- The upright wall of a scraper's hinged wing. It guides manure inward and carries the plastic tip that slides along the kerb.
- Datum: hinge axis and floor.
- Hinge tube: 44 mm outside, from 48 to 105 mm above the floor.
- The toe must end 141 mm outboard and 300 mm ahead of the axis, nearly in line with travel.
- A 6 mm rib will lie on its top edge at 91 mm height, reaching about 30 mm inboard near the hinge.
- Kerb tip: outside face, two M8 bolts 60 mm apart, the outer one 28 mm from the toe.
- A 10 mm rubber strip and its bar bolt to the inside, sharing those bolts and one near the hinge. All bolts sit 55 mm above the floor.
- Slats stand up to 10 mm proud.
- Worst load: 1,100 N rearward at the toe.
- 800 a year, in slurry.

The wall has to leave the hinge outward but meet the kerb almost parallel. I give it two straights, at 49° and 79° forward of outboard, joined by a 200 mm radius. The toe then runs 11° off the line of travel, and manure meets no sharp corner. It is a strip of 5 mm 304, laser-cut and rolled.

The plate couldn't stand alone. At 40 mm from the axis the toe load bends it with 127 N m, and 72 × 5 mm would see about 420 MPa. Together with the rib the highest stress there falls below 100 MPa.

It is 72 mm high, from 19 to 91 mm above the floor. That clears a proud slat by 9 mm and leaves the last stretch to the rubber. The three 9 mm holes lie at half height, so the same piece turned over makes the other wing.

The model, in build123d:

```python
"""Wing plate, as fitted on the left.

The hinge axis is at x = y = 0, x points outboard and -y ahead. z = 0 is the plate's half height, 55 mm above the floor.
"""

import math
from functools import cache
from build123d import *

WING_H = 72
WING_T = 5
WING_ROOT, WING_TOE, WING_BEND_R = (163, -49), (180, -79), 200  # length and heading of its two straights
KNUCKLE_D = 44
TIP_BOLTS = (-30, 30)
TIP_FROM_END = 58


def shifted(corners, by, closed=True):
    """The corners with every side moved to its right by so much; the arcs keep their centres."""
    spots, out = [Vector(*c[:2]) for c in corners], []
    for k, (here, corner) in enumerate(zip(spots, corners)):
        come = (here - spots[k - 1]) if closed or k else (spots[1] - here)
        go = (spots[(k + 1) % len(spots)] - here) if closed or k < len(spots) - 1 else come
        come, go = come.normalized(), go.normalized()
        spot = here + Vector(come.Y + go.Y, -come.X - go.X) * (by / (1 + come.dot(go)))
        radius = corner[2] + math.copysign(1, come.cross(go).Z) * by if len(corner) > 2 else 0
        out.append((spot.X, spot.Y, radius) if radius > 0.01 else (spot.X, spot.Y))
    return out


def outline(corners):
    """A face through the corners; a corner with a third number is rounded to that radius."""
    spots, ends, edges = [Vector(*c[:2]) for c in corners], [], []
    for k, (here, corner) in enumerate(zip(spots, corners)):
        if len(corner) == 2:
            ends.append((here,))
            continue
        back, on = (spots[k - 1] - here).normalized(), (spots[(k + 1) % len(spots)] - here).normalized()
        half = math.acos(back.dot(on)) / 2
        reach, rise = corner[2] / math.tan(half), corner[2] / math.sin(half) - corner[2]
        ends.append((here + back * reach, here + (back + on).normalized() * rise, here + on * reach))
    for this, following in zip(ends, ends[1:] + ends[:1]):
        if len(this) == 3:
            edges.append(Edge.make_three_point_arc(*this))
        if (following[0] - this[-1]).length > 1e-6:
            edges.append(Edge.make_line(this[-1], following[0]))
    face = Face(Wire(edges))
    return face if face.normal_at().Z > 0 else -face


def band(corners, thickness, radius=0):
    """The section of a bent sheet: one face runs through the corners, the metal lies to its right. Plain corners get the inside radius."""
    path = list(corners)
    for k in range(1, len(path) - 1):
        if len(path[k]) == 2:
            before, here, after = (Vector(*c[:2]) for c in path[k - 1:k + 2])
            path[k] = (*path[k], radius + thickness * ((here - before).cross(after - here).Z < 0))
    return outline(path + shifted(path, thickness, closed=False)[::-1])


def polar(radius, degrees, about=(0, 0)):
    return about[0] + radius * math.cos(math.radians(degrees)), about[1] + radius * math.sin(math.radians(degrees))


def rounds(plane, spots, diameter, start, end, mode=Mode.ADD):
    """Cylinders on the open part, square to the plane, from start to end along its normal."""
    with Locations(*[plane.location * Pos(u, v, (start + end) / 2) for u, v in spots]):
        Cylinder(diameter / 2, abs(end - start), mode=mode)


def bores(plane, spots, diameter, start, end):
    rounds(plane, spots, diameter, start, end, Mode.SUBTRACT)


CENTRE = [(0, 0)]
UP = (0, 0, 1)
WING_KNEE = polar(*WING_ROOT)
WING_LINE = [polar(KNUCKLE_D / 2, WING_ROOT[1]), (*WING_KNEE, WING_BEND_R), polar(*WING_TOE, WING_KNEE)]  # middle of the left wing's plate
WING_BOLTS = [(polar(72, WING_ROOT[1]), WING_ROOT[1] + 90)] + [(polar(WING_TOE[0] - TIP_FROM_END + u, WING_TOE[1], WING_KNEE), WING_TOE[1] + 90) for u in TIP_BOLTS]


def wing_bolt_planes():
    """One plane for each bolt of the left wing, in the middle of its plate and facing outward."""
    return [Plane((*spot, 0), x_dir=UP, z_dir=(*polar(1, heading), 0)) for spot, heading in WING_BOLTS]


@cache
def make_wing_plate():
    with BuildPart() as plate:
        extrude(band(shifted(WING_LINE, -WING_T / 2, closed=False), WING_T), WING_H / 2, both=True)
        for plane in wing_bolt_planes():
            bores(plane, CENTRE, 9, -WING_T, WING_T)
    return plate.part


result = make_wing_plate()
```
